A water tank in a leak tester rests on a row of cross members, and this is one of them. It runs between two parallel beams of 40 mm square tube, whose facing sides are 542 mm apart and whose tops and undersides lie 90 and 50 mm above the shop floor. The tank's flat plastic floor lies on it at 90 mm, and the members stand 410 mm apart, so each carries up to 1,000 N of water and tank, spread over its length. Splashes reach it, and 150 are needed a year.

The member has to fill a 542 mm gap, end flush with two 40 mm beams, and hold 1,000 N without letting a plastic floor sag.

Square steel tube of 40 × 40 × 2 does this with two saw cuts. Its height equals that of the beams, so the tops form one plane for the tank and the ends can be welded all round. The 4 mm corner radii leave a flat 32 mm wide under the plastic.

Taken as simply supported, it bends with 1,000 × 542 / 8 = 67,750 N·mm. With a section modulus of about 3,500 mm³ the stress is 19 MPa, and the middle sinks by about 0.14 mm. There are no holes, since the tank only rests on it. S235 welds readily, and powder coating after welding protects it from splashes.

The model, in OpenSCAD:

```openscad
// Tank joist. Drawn on end: its length runs up z from 0, centred on the axis. In the tester it lies level, with its top 90 above the shop floor.

$fn = 96;

TUBE = 40;
TUBE_WALL = 2;
TUBE_RADIUS = 4;
BASE_FRONT = -582;

TANK_JOIST_L = -BASE_FRONT - TUBE;
w = TUBE;
h = TUBE;
length = TANK_JOIST_L;


module rectangle_rounded(w, h, r) {
    offset(r = r)
        square([w - 2 * r, h - 2 * r], center = true);
}


module tube() {
    linear_extrude(height = length)
        difference() {
            rectangle_rounded(w, h, TUBE_RADIUS);
            rectangle_rounded(w - 2 * TUBE_WALL, h - 2 * TUBE_WALL, TUBE_RADIUS - TUBE_WALL);
        }
}


tube();
```
